This part keeps a glass lens in the front casting of a spotlight, 3,000 a year.

Datum: the lens axis and the front face of the lens rim.
- The lens is 128 mm across. Its flat rim starts at 121 mm; everything inside that must stay clear for light.
- A silicone cushion behind the glass pushes it forward with about 300 N. This part must stop it at the datum face.
- The casting's bore is 129 mm across here. Four pockets at 45 degrees to the vertical open from it. Each is 7.1 mm wide, reaches out to 71.5 mm radius, and has its floor level with the datum face.
- Each pocket has an M3 tapped hole at 68 mm radius, for a pan-head screw.
- It gets warm from the beam, and stray reflections are unwelcome.

A single ring loads the glass more evenly than four loose clamps, and it drops in as one piece. It is 128 mm outside and 122 inside, so it covers 3 mm of the rim and none of the clear lens.

Four ears, 6.4 mm wide, reach into the pockets and rest on their floors. The screws pull them down onto metal, so the squeeze on the cushion is set by the casting and not by the fitter's hand.

The glass pushes the ears away from their floors, so the screw heads hold them. Each ear holds 75 N about 2.7 mm inside the edge of its screw's 5.6 mm head. At 1.5 mm thick that gives 75 × 2.7/(6.4 × 1.5²/6) = 84 MPa, which mild steel DC01 bears easily. Between the ears the narrow rim is springy, so the glass bears mostly near them; the soft cushion accepts that.

The ring is flat, so it is laser-cut with no tool. Matt black powder all over keeps reflections down.

The model, in CadQuery:

```python
"""Lens ring."""

from math import cos, radians, sin
import cadquery as cq


def polar(r, *angles):
    return [(r * cos(radians(a)), r * sin(radians(a))) for a in angles]


CLEAR = {3: 3.4, 4: 4.5, 5: 5.5, 8: 8.5}  # clearance holes
RING_T = 1.5
LENS_D = 128
LENS_CLEAR = 121
LENS_SCREW_R = 68
LENS_EAR = 3.2
LENS_SCREWS = polar(LENS_SCREW_R, 45, 135, 225, 315)


def lens_ears(r, thickness):
    return (
        cq.Workplane("XY")
        .polarArray(LENS_SCREW_R - 3, 45, 360, 4)
        .slot2D(6 + 2 * r, 2 * r)
        .extrude(thickness)
    )


result = (
    cq.Workplane("XY")
    .circle(LENS_D / 2)
    .extrude(RING_T)
    .union(lens_ears(LENS_EAR, RING_T))
    .faces(">Z")
    .workplane(origin=(0, 0, 0))
    .hole(LENS_CLEAR + 1)
    .pushPoints(LENS_SCREWS)
    .hole(CLEAR[3])
)
```
